Behind a delivery robot's face sit an LED display and a camera, and they need a clear pane in front. The pane lies on the outside of the painted metal face, over an opening, and a frame that will be cut to suit your pane covers its edge.

Datum: the middle of the opening's main rectangle.
- Opening: 250 x 126 mm, corners 5 mm. A notch 105 mm wide rises 28 mm from the middle of its upper edge, for the camera; its inner corners are 3.5 mm.
- The frame's screws stand all round, centred 8.5 mm outside the opening's edge, in 3.6 mm holes.

It meets rain, sun, flying grit and the odd kick or football, and must not break into splinters. The camera needs a clear, undistorted view. We build 40 robots a year, with one pane each.

Kicks and balls rule out glass and make acrylic a risk, since both can splinter. Polycarbonate stays whole, and flat sheet of 3 mm keeps the camera's view free of the distortion that a formed pane would bring. Plain polycarbonate, though, yellows in the sun and is soon scratched by grit, which would cloud that view. So the pane is cut from UV-stabilised polycarbonate sheet, bought with a hard coat on both faces. Its protective film stays on during cutting, and the cut edges, which have no coat, lie under the frame.

The outline follows the opening and laps it by 3.5 mm all round, so the pane measures 257 x 133 mm, with a notch 112 mm wide. The screw holes begin 6.7 mm from the opening, so 3.2 mm remain between pane and holes for the frame's own wall. That also means no hole through the pane, where polycarbonate would start to crack.

The outline is routed from sheet. The outer corners have a 6 mm radius and the two inner corners of the notch 3.5 mm, which a small cutter can follow and which leaves no sharp corner to start a crack.

CAD program (CadQuery, mm):

```python
"""Window."""

import cadquery as cq

WINDOW_W, WINDOW_H = 250, 126
WINDOW_NOTCH_W, WINDOW_NOTCH_H = 105, 28
PANE = 3  # UV-stabilised polycarbonate sheet, hard-coated on both faces
PANE_LAP = 3.5


def window_pane(grow, corner):
    """The notched window, grown all round."""
    x, y = WINDOW_W / 2 + grow, WINDOW_H / 2 + grow
    notch_x, notch_y = WINDOW_NOTCH_W / 2 + grow, y + WINDOW_NOTCH_H

    def shoulder(e):
        return abs(e.Center().x) < WINDOW_W / 3 and e.Center().y < y + 1

    return (
        cq.Workplane("XY")
        .polyline([
            (-x, -y), (x, -y), (x, y), (notch_x, y),
            (notch_x, notch_y), (-notch_x, notch_y), (-notch_x, y), (-x, y),
        ])
        .close()
        .extrude(PANE)
        .edges("|Z").filter(lambda e: not shoulder(e)).fillet(corner)
        .edges("|Z").filter(shoulder).fillet(3.5)
    )


result = window_pane(PANE_LAP, 6)
```
